- This piece closes the underside of a six-legged walking robot's body and carries its battery and controller, 0.25 kg.
- From the plate centre, four M3-tapped posts stand on its upper face at 70 mm radius, at 0, 90, 180 and 270°.
- The buyer's deck is screwed on with M3 at 112 x 67 mm, the long side along 0°. The load on it, 100 x 60 mm, may hang through the plate.
- Legs are hung from above on a 100 mm radius, at 0, 45, 135, 180, 225 and 315°, and do not touch this plate. Their thighs swing past it: at 22.5° and every 45° after, stay within 85 mm of the centre.
- Indoor use, handled by students, cheap.
- Yearly need: 200.

The load is only 2.5 N, so room for the legs shapes this plate more than strength does. It is laser cut from 4.5 mm acrylic, which needs no tooling.

The rim runs in to 80 mm radius midway between the leg positions, inside the 85 mm limit. Those hollows are arcs that run tangent into eight lobes of 10 mm radius, so the outer edge has no notch from which acrylic could crack. Each lobe has an 8 mm hole, left empty.

A window of 122 x 75 mm lets the battery hang through. Its corners are stepped by 9 mm, and the steps hold the deck's four 3.4 mm holes. Between window and hollow the plate is still about 13 mm wide at its narrowest. The window's eight inside corners, four of them at these narrowest places, are rounded to 2 mm radius, since acrylic can crack from square ones when the robot is dropped; the load still passes. Four more 3.4 mm holes take the post screws.

CAD program (build123d, mm):

```python
"""Lower plate. The deck under the hips. The kit leaves the holes in its lobes empty: each leg hangs on its swing servo's shaft and two ball bearings."""

from math import cos, radians, sin
from build123d import *

SHEET = 4.5
M3_CLEAR = 3.4
LOBES, LOBE_CIRCLE = 8, 100
LOWER_LOBE, LOWER_HOLLOW, LOWER_LOBE_HOLE = 10, 80, 8
LOWER_WINDOW = (122, 75)
LOWER_DECK = (112, 67)
WINDOW_STEP = 9
WINDOW_CORNER = 2  # acrylic can crack from a square inside corner
POSTS, POST_CIRCLE = 4, 70


def polar(radius, angle):
    return Vector(radius * cos(radians(angle)), radius * sin(radians(angle)))


def window(size, deck):
    """A body plate's window, with a step in each corner, and in each step a hole for the buyer's deck."""
    with BuildSketch() as sketch:
        RectangleRounded(size[0], size[1] - 2 * WINDOW_STEP, WINDOW_CORNER)
        RectangleRounded(size[0] - 2 * WINDOW_STEP, size[1], WINDOW_CORNER)
        with GridLocations(*deck, 2, 2):
            Circle(M3_CLEAR / 2)
    return sketch.sketch


step = 360 / LOBES
# Each hollow is an arc that runs tangent into the lobes on both sides.
gap = LOWER_HOLLOW - LOWER_LOBE
hollow_centre = (LOBE_CIRCLE**2 - gap**2) / (2 * (LOBE_CIRCLE * cos(radians(step / 2)) - gap))

def tangent(angle, way):
    lobe = polar(LOBE_CIRCLE, angle)
    return lobe + (polar(hollow_centre, angle + way * step / 2) - lobe).normalized() * LOWER_LOBE

with BuildPart() as plate:
    with BuildSketch():
        with BuildLine():
            for angle in (k * step for k in range(LOBES)):
                ThreePointArc(tangent(angle, -1), polar(LOBE_CIRCLE + LOWER_LOBE, angle), tangent(angle, 1))
                ThreePointArc(tangent(angle, 1), polar(LOWER_HOLLOW, angle + step / 2), tangent(angle + step, -1))
        make_face()
        add(window(LOWER_WINDOW, LOWER_DECK), mode=Mode.SUBTRACT)
        with PolarLocations(LOBE_CIRCLE, LOBES):
            Circle(LOWER_LOBE_HOLE / 2, mode=Mode.SUBTRACT)
        with PolarLocations(POST_CIRCLE, POSTS):
            Circle(M3_CLEAR / 2, mode=Mode.SUBTRACT)
    extrude(amount=SHEET / 2, both=True)

result = plate.part
```
